Two of these levers clamp a grooved adapter into each hose coupling, 100,000 a year; each turns on a 6.43 mm pin in a slot 12.5 mm wide, outdoors, holds 2.75 kN of pull, and is worked with up to 150 N by hand or through a ring of two 2.2 mm wires side by side. From the pin's axis, the socket's bore lies 7.65 mm inward and must be clear when the lever is open, 135 degrees from locked, where a sill 1.25 mm outward and 15.5 mm toward the mouth stops its back. Locked, the lever presses toward the pipe on the flank of a groove of 11.1 mm radius, centred 0.2 mm inward and 0.4 mm toward the mouth, clears a collar that stands 0.5 mm outward from 18.5 to 32 mm toward the pipe, rests on a flat 4.5 mm inward and 57 mm toward the pipe, may reach 77 mm that way, and is kept from opening by a 2 mm wire 9.2 mm outward and 1 mm toward the mouth.

A cam of 8 mm radius fits inside the 11.1 mm groove and bears on one flank. With its centre 3.1 mm off the pivot, it reaches 10.8 mm inward when locked, 3.1 mm past the bore's wall, and swings clear when open.

The arm is hot forged in brass CW617N, which does not rust. It is 11 mm wide, with 3 degrees of draft from its middle plane. The cam and the heel's flank, which meets the wire, are milled from 1.3 mm of stock, since forging alone would not place them closely enough.

A 2.8 mm thumb plate alone would see 150 × 37 / 14.4 = 385 MPa near the neck, so a web runs under it. The web ends in a lug that rests on the flat. Its 5 mm eye passes both ring wires, 4.5 mm together. The pivot hole is 6.5 mm, free on the pin.

CAD program (FreeCAD, mm):

```python
"""Cam arm.

The origin is on the pivot's axis, at mid-width; x runs along the handle, y toward its back.
Locked, x points toward the pipe but leans 5 degrees inward, and y points outward, 5 degrees toward the pipe.
"""

from math import atan2, cos, degrees, radians, sin, tan

import FreeCAD as App
import Part
from FreeCAD import Vector

ARM_W, ARM_DRAFT, ARM_HOLE = 11, 3, 6.5
CAM_R = 8
CAM_THROW = 3.1
CAM_ANGLE = -59
HEEL_ANGLE, HEEL_R = 58, 8  # the heel's flank meets a fitted clip within 4 degrees of closed
CAM_FROM, CAM_TO, CAM_STOCK = 90 + HEEL_ANGLE, 330, 1.3  # the milled part of the cam
HEEL_RUN_OUT, NECK_RUN_OUT = 12, 7
BACK, PLATE_T, NECK_ANGLE = 11, 2.8, 78
CURL_AT, CURL_R = 51, 14
WEB = [(8, 3.7, 6, 9.4), (30, 3.7, 4.2, 8.4), (40, 3, 3, 7.5), (46.5, 3.7, 2.4, 7), (50.5, 3.7, 2, 3)]
LUG_FROM, LUG_TO, LUG_EDGE, LUG_W = 46.5, 59, 0.5, 4  # closed, the lug's edge stops on the wrench flat
EYE, EYE_D = (54.5, 4.4), 5


def polar(length, angle):
    return Vector(length * cos(radians(angle)), length * sin(radians(angle)), 0)


def line(start, end):
    return Part.LineSegment(start, end).toShape()


def arc(start, middle, end):
    return Part.Arc(start, middle, end).toShape()


def round_corners(outline, corners):
    """Flat outline with a radius on each of the given corners."""
    plate = Part.Face(outline).extrude(Vector(0, 0, -1))
    for corner, radius in corners:
        middle = corner + Vector(0, 0, -0.5)
        upright = min(plate.Edges, key=lambda e: e.CenterOfMass.distanceToPoint(middle))
        plate = plate.makeFillet(radius, [upright])
    return max(plate.Faces, key=lambda f: f.CenterOfMass.z).OuterWire


def extrude_drafted(outline, height):
    """Solid that stands on the outline and narrows upward by the draft."""
    top = outline.makeOffset2D(-height * tan(radians(ARM_DRAFT)))
    top.translate(Vector(0, 0, height))
    return Part.makeLoft([outline, top], True, True)


CAM_CENTRE = polar(CAM_THROW, CAM_ANGLE)


def make_arm_forging():
    """Head and thumb plate, with a ridge and an eye lug on the side toward the body."""
    head, under = CAM_R + CAM_STOCK, BACK - PLATE_T
    back, neck = CAM_CENTRE + polar(head, CAM_FROM), CAM_CENTRE + polar(head, NECK_ANGLE - 90)
    heel = back + polar((BACK - back.y) / sin(radians(HEEL_ANGLE)), HEEL_ANGLE)
    throat = neck + polar((under - neck.y) / sin(radians(NECK_ANGLE)), NECK_ANGLE)
    curl = Vector(CURL_AT, BACK - CURL_R, 0)
    tip, tip_under = (curl + polar(r, 15) for r in (CURL_R, CURL_R - PLATE_T + 0.6))

    # the arc under the curl is tangent to the underside of the plate
    bend = Vector(CURL_AT, under, 0)
    chord = tip_under - bend
    bend_r = chord.Length**2 / (-2 * chord.y)
    bend_middle = bend - Vector(0, bend_r, 0) + polar(bend_r, 90 + degrees(atan2(chord.y, chord.x)))

    head_middle = CAM_CENTRE + polar(head, 248)
    curl_end = Vector(CURL_AT, BACK, 0)
    outline = Part.Wire(
        [
            arc(back, CAM_CENTRE + polar(head, 198), head_middle),
            arc(head_middle, CAM_CENTRE + polar(head, 298), neck),
            line(neck, throat),
            line(throat, bend),
            arc(bend, bend_middle, tip_under),
            line(tip_under, tip),
            arc(tip, curl + polar(CURL_R, 50), curl_end),
            line(curl_end, heel),
            line(heel, back),
        ]
    )
    profile = round_corners(outline, [(throat, 5), (heel, HEEL_R), (tip, 1), (tip_under, 1)])
    arm = extrude_drafted(profile, ARM_W / 2)
    arm = arm.makeFillet(0.5, [e for e in arm.Edges if e.BoundBox.ZMin > ARM_W / 2 - 0.1])

    lug_corner = Vector(LUG_FROM + 4, LUG_EDGE, 0)
    lug_points = [
        Vector(LUG_FROM - 3, under + 0.5, 0),
        lug_corner,
        Vector(LUG_TO, LUG_EDGE, 0),
        *(curl + polar(CURL_R - 1, angle) for angle in (25, 45, 80)),
    ]
    lug_outline = Part.makePolygon(lug_points + lug_points[:1])
    lug = extrude_drafted(round_corners(lug_outline, [(lug_corner, 4)]), LUG_W / 2)
    arm = arm.fuse(lug).removeSplitter()
    # the lug's flat side meets the underside of the plate in a line and an arc
    root = App.BoundBox(
        LUG_FROM - 3, 5.6, LUG_W / 2 - 0.1, LUG_TO + 1, under + 0.5, LUG_W / 2 + 0.1
    )
    arm = arm.makeFillet(2, [e for e in arm.Edges if root.isInside(e.CenterOfMass)])

    sections = [
        Part.makePolygon(
            [
                Vector(x, edge, 0),
                Vector(x, under + 0.6, 0),
                Vector(x, under + 0.6, root_w / 2),
                Vector(x, edge + 0.15, top_w / 2),
                Vector(x, edge, 0),
            ]
        )
        for x, edge, top_w, root_w in WEB
    ]
    web = Part.makeLoft(sections, True, True)
    half = arm.fuse(web).removeSplitter()
    return half.fuse(half.mirror(Vector(0, 0, 0), Vector(0, 0, 1))).removeSplitter()


# the cam is milled round, and the cut runs out along the heel's flank and the neck
cam = [CAM_CENTRE + polar(CAM_R, angle) for angle in (CAM_FROM, (CAM_FROM + CAM_TO) / 2, CAM_TO)]
ends = cam[0] + polar(HEEL_RUN_OUT, CAM_FROM - 90), cam[2] + polar(NECK_RUN_OUT, CAM_TO + 90)
milling_outline = Part.Wire(
    [
        line(ends[0], cam[0]),
        arc(cam[0], cam[1], cam[2]),
        line(cam[2], ends[1]),
        arc(ends[1], CAM_CENTRE + polar(CAM_R + 4, 220), ends[0]),
    ]
)
milling = Part.Face(milling_outline).extrude(Vector(0, 0, 2 * ARM_W))
milling.translate(Vector(0, 0, -ARM_W))
pivot_hole = Part.makeCylinder(ARM_HOLE / 2, 2 * ARM_W, Vector(0, 0, -ARM_W))
eye_hole = Part.makeCylinder(EYE_D / 2, 2 * ARM_W, Vector(*EYE, -ARM_W))

result = make_arm_forging().cut(milling).cut(pivot_hole).cut(eye_hole).removeSplitter()
Part.show(result)
```
